On a model steam engine's crankshaft this piece turns rotation into 5 mm of valve travel, through a split bronze strap bored 16 mm and 6 mm wide that runs round it. The shaft is 7.95 mm in diameter and has a flat 4 mm long, 3.5 mm from its axis, that faces the way the throw must point; the flat's middle is 8 mm from a bearing's end, and on the other side at least 8 mm of shaft is free. A 2.2 mm hole through the strap lets in a key. The valve resists with about 30 N at up to 1,000 rpm, oiled by hand. We fit two to an engine, 60 a year.

A travel of 5 mm means an offset of 2.5 mm, so the 8 mm bore is reamed that far from the centre of the running surface. It leaves 1.5 mm of metal on the thin side and 6.5 mm on the other.

The thick side takes an M3 set screw, square to the shaft's flat, which fixes the timing without any marking out. A screw 5 mm long sinks below the running surface, and the key reaches it through the strap.

The strap runs at 15.95 mm, 0.05 mm under its bore, in a groove 6.1 mm wide. Rims 18 mm across stand 1 mm proud on each side and keep it from wandering. The whole is 8 mm wide, 4 mm clear of the bearing.

Free-cutting steel runs well on oiled bronze. Groove and rims are turned first; then the piece is set over 2.5 mm and bored.

CAD program (CadQuery, mm):

```python
"""Sheave. The origin is the middle of the running surface; the shaft's axis is at x = -2.5, and the throw points to +X."""

import cadquery as cq

PLAY = 0.05  # running clearance: off the running surface's diameter, and on each side of the strap
SHAFT_D = 8
ECCENTRIC = 2.5
SHEAVE_D = 16
SHEAVE_RIM = 18
SHEAVE_W = 8
STRAP_W = 6
SCREW_D = 3

groove = (
    cq.Workplane("XY")
    .circle(SHEAVE_RIM / 2)
    .circle((SHEAVE_D - PLAY) / 2)
    .extrude(STRAP_W / 2 + PLAY, both=True)
)

# tapped hole from the groove into the shaft bore
screw_hole = (
    cq.Workplane("YZ", origin=(SHEAVE_D / 2, 0, 0))
    .circle(SCREW_D / 2)
    .extrude(-((SHEAVE_D - SHAFT_D) / 2 + ECCENTRIC + 0.4))
)

sheave = (
    cq.Workplane("XY")
    .circle(SHEAVE_RIM / 2)
    .extrude(SHEAVE_W / 2, both=True)
    .cut(groove)
    .faces(">Z")
    .workplane(origin=(-ECCENTRIC, 0, 0))
    .hole(SHAFT_D)
    .cut(screw_hole)
)

result = sheave
```
